- Houses a wheel motor and its brake, and carries one drum of a slope tractor from the axle beam.
- Datum: the tube's inner end, z outward along the axle.
- At z 0 it is welded to an end plate 176 mm across; at z 259 to a flange ring, 160.2 bore and 215 outside.
- Inside: a motor of 155 mm diameter from z 121, with a ribbed body cooled by air that flows outward.
- The air must leave just inside the flange, through at least 4,000 mm².
- A brake handle, 10 mm thick, leaves rearward at z 100. It pivots 61 mm from the axis and swings 12° one way.
- Worst load: 6.1 kN across the axis at z 483, and 900 N m of twist.
- Mud and wet outside. 50 a year.

A round tube suits both the motor and the twist, so I saw it from S355 stock, 168 x 4 mm and 259 long. The 160 mm bore leaves 2.5 mm round the motor.

At the inner end the load gives 6.1 kN x 483 mm = 2.9 kN m. The section modulus is 82,500 mm³, so the stress is 36 MPa. The twist adds about 5 MPa of shear.

Air leaves through ten 25 mm holes, 4,900 mm² in all. They take about half the circumference, but at z 235 the lever is down to 248 mm, so the net section also sees about 36 MPa. Webs of some 28 mm stay between the holes, and 11.5 mm to the flange's weld.

The handle's hole is 22 mm. At the wall a 12° swing moves the handle 5 mm, which leaves about 1 mm at the end of its travel. That hole sits at an angle midway between two air holes.

The part in CadQuery (millimetres):

```python
"""Motor tube."""

import cadquery as cq

TUBE_D = 168
TUBE_WALL = 4
TUBE_X = 232
FLANGE_X = 491
VENT_D = 25
VENT_ANGLES = range(18, 360, 36)
VENT_X = FLANGE_X - 24
REDUCER_X = FLANGE_X + 2
MOTOR_L = 140
BRAKE_L = 42
MOTOR_X = REDUCER_X - MOTOR_L
BRAKE_X = MOTOR_X - BRAKE_L
RELEASE_PIVOT = (61, 21)
RELEASE_HOLE = 22
TUBE_HOLES = [(angle, VENT_X - TUBE_X, VENT_D) for angle in VENT_ANGLES] + [(0, BRAKE_X + RELEASE_PIVOT[1] - TUBE_X, RELEASE_HOLE)]

# air outlets at its outer end, and a hole for the brake's handle
part = (
    cq.Workplane("XY")
    .circle(TUBE_D / 2)
    .circle(TUBE_D / 2 - TUBE_WALL)
    .extrude(FLANGE_X - TUBE_X)
)
for angle, z, d in TUBE_HOLES:
    hole = (
        cq.Workplane("YZ", origin=(TUBE_D / 2 - 2 * TUBE_WALL, 0, z))
        .circle(d / 2)
        .extrude(4 * TUBE_WALL)
        .rotate((0, 0, 0), (0, 0, 1), angle)
    )
    part = part.cut(hole)

result = part
```
